Behind each of two grilles in a robot's round wall stands either a fan or a loudspeaker, and one bracket should hold both kinds: 600 a year. It stands on a level aluminium deck with M4 threads 56 mm apart across, 210 mm from the robot's axis on the grille's middle line. The wall's inside radius is 246 mm. The grille is 54 mm wide and 58 high, and its middle is 44 mm above the deck.

Fan and loudspeaker have frames 60 mm square with M4 clearance holes 50 mm apart both ways, and are mounted from the inner side with screws that reach 5 mm past their frames. The heavier one weighs 110 g. The air is dry but dusty.

Two faces at a right angle are all that is needed, one on the deck and one behind the grille, so the bracket is a single piece of steel sheet, laser cut, bent once and zinc plated.

The load is tiny, and the threads set the sheet at 4 mm. That gives M4 one full diameter in steel, so fan and loudspeaker are screwed on from inside, with no nuts in the narrow gap behind the grille.

The upright is 70 mm wide and 80 high, and frames the 60 mm units all round. Its flat outer face stands 240 mm from the axis. That leaves 6 mm to the wall in the middle and 3.5 at the sides. A 56 mm hole at 44 mm height faces the grille. The foot runs 40 mm inward, with two 4.5 mm holes 30 mm behind the outer face. The bend's inside radius is 4 mm and ends 8 mm above the deck, below the units' lower edge at 14.

The model, in build123d:

```python
"""Vent panel. Stands on z = 0, with its outer face at x = 0."""

from build123d import *

FORMED_WALL = 3
VENT_Z = 272


def mirrored(x, y):
    return [(x, y), (-x, y), (-x, -y), (x, -y)]


DECK_T = 6
Z_SLOT_CEILING = 219
Z_UPPER_DECK = Z_SLOT_CEILING + FORMED_WALL
Z_DECK = Z_UPPER_DECK + DECK_T
PANEL_W = 70
PANEL_H = 80
PANEL_FOOT = 40
PANEL_T = 4
PANEL_BORE, PANEL_HOLES, PANEL_SCREWS = 56, mirrored(25, 25), [(-30, -28), (-30, 28)]
CLEARANCE = {3: 3.4, 4: 4.5, 5: 5.5, 6: 6.6, 8: 9}
SINK = 2.24  # ISO 10642: the head over the thread's diameter


def screw_holes(holes, top, bottom=0):
    """Cuts a table of screw holes through the part that is being built."""
    for kind, d, places in holes:
        face = Location((0, 0, bottom), (180, 0, 0)) if kind == "sunk under" else Location((0, 0, top))
        with Locations(*[Pos(x, y) * face for x, y in places]):
            if kind.startswith("sunk"):
                CounterSinkHole(CLEARANCE[d] / 2, SINK * d / 2, counter_sink_angle=90)
            else:
                Hole((d if kind == "tap" else CLEARANCE[d]) / 2)


def radial(angle, r, z):
    """A place on a round wall: its z points outward and its y up."""
    return Rot(0, 0, angle) * Plane((r, 0, z), (0, 1, 0), (1, 0, 0)).location


def bent(points, t, plane):
    """The section of sheet t thick, bent to an inside radius of t, along a line through its middle."""
    with BuildSketch(plane) as sketch:
        with BuildLine():
            FilletPolyline(*points, radius=1.5 * t)
        trace(line_width=t)
    return sketch.sketch


PANEL_LINE = [(-PANEL_FOOT, PANEL_T / 2), (-PANEL_T / 2, PANEL_T / 2), (-PANEL_T / 2, PANEL_H)]
PANEL_FOOT_HOLES = [("clear", 4, PANEL_SCREWS)]

with BuildPart() as panel:
    extrude(bent(PANEL_LINE, PANEL_T, Plane.XZ), amount=PANEL_W / 2, both=True)
    screw_holes(PANEL_FOOT_HOLES, 0)
    with Locations(radial(0, 0, VENT_Z - Z_DECK)):
        Hole(PANEL_BORE / 2)
        with Locations(*PANEL_HOLES):
            Hole(4 / 2)

result = panel.part
```
